This part closes the back of the gear unit in a robot's wrist joint and carries the bearing of its fast input shaft. Datum: the gear's rear face, on the shaft's axis.
- Gear: rear face 90 mm across, 52 mm bore, twelve M3 screws on an 84 mm circle, one of them straight forward, that pass through into the forearm.
- Inside the bore, the gear's output ring, 49.4 mm inside and turning slowly, begins 5.0 mm in, and a spinning part begins 5.2 mm in.
- Outside, a belt pulley begins 3 mm out.
- Bearing: 8 × 19 × 6 mm, sealed, carrying up to 130 N from the belt at 5,050 rpm.
- Grease must stay in.
- Two M3 standoffs for an outer cover screw in on a 71 mm circle, 45° either side of the forward direction.
- Needed: 2,000 a year.

Only 3 mm lies between gear and pulley, but the bearing is 6 mm wide. I therefore make a thin disc with a short spigot and sink the bearing through both.

The disc is 2.5 mm thick and 89.7 mm across, which leaves 0.5 mm to the pulley. The spigot fits the 52 mm bore with 0.04 mm of play, so it centres the shaft. It goes 4.5 mm in and stays 0.5 mm clear of the output ring and 0.7 mm clear of the spinning part. The bearing is bonded into a 19.03 mm seat against a lip 1 mm thick. A groove round the spigot takes a 1.5 mm O-ring, which holds the grease together with the bearing's own seals.

I turn it from C45, with spigot and bearing seat on one axis. In steel, a 2.5 mm plate gives the standoffs five turns of M3 thread. The twelve gear screws hold the cap too, so it needs none of its own. The holes are drilled in a jig, and the part is blackened.

The model, in CadQuery:

```python
"""J5 input cap."""

import math
import cadquery as cq

PILOT_PLAY = 0.04
BOND_GAP = 0.03
LEAD_IN = 0.5
CLEARANCE = {3: 3.4, 4: 4.5, 5: 5.5, 6: 6.6, 8: 9}
NOSE_POST_ANGLES = (135, 225)
REDUCER_5_FLANGE = 90
REDUCER_5_BOLTS = (84, 12, 3)  # circle, count, thread
WAVE_5_ROOM = 52
BEARING_INPUT_5_OUTSIDE = 19
BEARING_INPUT_5_WIDTH = 6
J5_CAP_T = 2.5
J5_CAP_SPIGOT = 4.5
HUB_5_BOLTS = (71, 4, 3)  # circle, count, thread
O_GROOVE = 2
O_DEPTH = 1.15


def polar(radius, angle):
    return radius * math.cos(math.radians(angle)), radius * math.sin(math.radians(angle))


J5_COLLAR = BEARING_INPUT_5_WIDTH - J5_CAP_T

flange_r = (REDUCER_5_FLANGE - 0.3) / 2
spigot_r = (WAVE_5_ROOM - PILOT_PLAY) / 2
seat_r = (BEARING_INPUT_5_OUTSIDE + BOND_GAP) / 2
bore_r = (BEARING_INPUT_5_OUTSIDE - 2) / 2
groove_r = WAVE_5_ROOM / 2 - O_DEPTH
groove_z = 2

# (radius, height) points, with a lead-in chamfer on the outer corners
profile = [
    (flange_r - LEAD_IN, -J5_CAP_T),
    (flange_r, -J5_CAP_T + LEAD_IN),
    (flange_r, -LEAD_IN),
    (flange_r - LEAD_IN, 0),
    (spigot_r, 0),
    # for an O-ring
    (spigot_r, groove_z - O_GROOVE / 2),
    (groove_r, groove_z - O_GROOVE / 2),
    (groove_r, groove_z + O_GROOVE / 2),
    (spigot_r, groove_z + O_GROOVE / 2),
    (spigot_r, J5_CAP_SPIGOT - LEAD_IN),
    (spigot_r - LEAD_IN, J5_CAP_SPIGOT),
    # bearing seat and its lip
    (bore_r + LEAD_IN, J5_CAP_SPIGOT),
    (bore_r, J5_CAP_SPIGOT - LEAD_IN),
    (bore_r + LEAD_IN, J5_COLLAR),
    (seat_r, J5_COLLAR),
    (seat_r, -J5_CAP_T + LEAD_IN),
    (seat_r + LEAD_IN, -J5_CAP_T),
]

piece = cq.Workplane("XZ").polyline(profile).close().revolve(360, (0, 0, 0), (0, 1, 0))

# flange screws
circle, count, thread = REDUCER_5_BOLTS
piece = (
    piece.copyWorkplane(cq.Workplane("XY"))
    .polarArray(circle / 2, 0, 360, count)
    .hole(CLEARANCE[thread], J5_CAP_T)
)

# cover posts
circle, count, thread = HUB_5_BOLTS
piece = (
    piece.copyWorkplane(cq.Workplane("XY"))
    .pushPoints([polar(circle / 2, a) for a in NOSE_POST_ANGLES])
    .hole(thread, J5_CAP_T)
)

result = piece
```
